Between the walls of a chip conveyor's trough, 566 mm apart inside, a bottom is needed along which the returning cleats push whatever has fallen through the belt, and which lets the trough empty when the pan below is drained. Lengths count from the tail axle: a rounded tail cover joins at 0 and the incline's floor at 2,880 mm, 20 mm square bars carry the bottom at 150, 1,250, 2,250 and 2,840 with their tops 60 mm below the axle, and the cleats, full height over a width of 464 mm, travel toward the tail with their tips 54.5 mm below it. Up to 40 kg of steel chips may lie there in water-based coolant, and 200 conveyors are built a year.

A flat sheet of S235, laser cut and painted, is enough here. At 3 mm thick on bars 60 mm below the axle, its top lies 57 mm below, so the cleats pass 2.5 mm over it and push the fines along.

It drains through 20 slots of 60 × 3 mm, in rows of five at 450, 750, 1,600 and 2,400 mm. All rows lie between the bars, so the coolant can run off into the 20 mm gap underneath. The slots run lengthwise, the way the cleats travel, and the outermost are 200 mm from the middle, within the 232 mm that the full-height cleats sweep.

With 40 kg spread over it and its own weight the sheet carries 392 / (566 × 2,880) + 3 × 0.000077 = 0.00047 N/mm². Held only at the walls, it would sag 5 × 0.00047 × 566⁴ / (384 × 210,000 × 3³ / 12) = 1.3 mm, away from the cleats, so it needs no ribs.

CAD program (CadQuery, mm):

```python
"""Trough floor. y = 0 is abreast of the tail axle, x = 0 the trough's middle; z = 0 is the sheet's underside, 60 mm below the axle."""

import cadquery as cq

T = 3  # casing and pan
CASE_W = 572
TROUGH_L = 2880
HALF = CASE_W / 2
INSIDE = HALF - T
DRAIN_YS = (450, 750, 1600, 2400)
FLOOR_SLOTS, FLOOR_SLOT_PITCH, FLOOR_SLOT = 5, 100, (60, 3)  # the trough empties with the pan; the returning cleats sweep the slots

slot_centres = [
    ((i - (FLOOR_SLOTS - 1) / 2) * FLOOR_SLOT_PITCH, y)
    for y in DRAIN_YS
    for i in range(FLOOR_SLOTS)
]

floor = (
    cq.Workplane("XY")
    .moveTo(0, TROUGH_L / 2)
    .rect(2 * INSIDE, TROUGH_L)
    .pushPoints(slot_centres)
    .slot2D(*FLOOR_SLOT, angle=90)
    .extrude(T)
)

result = floor
```
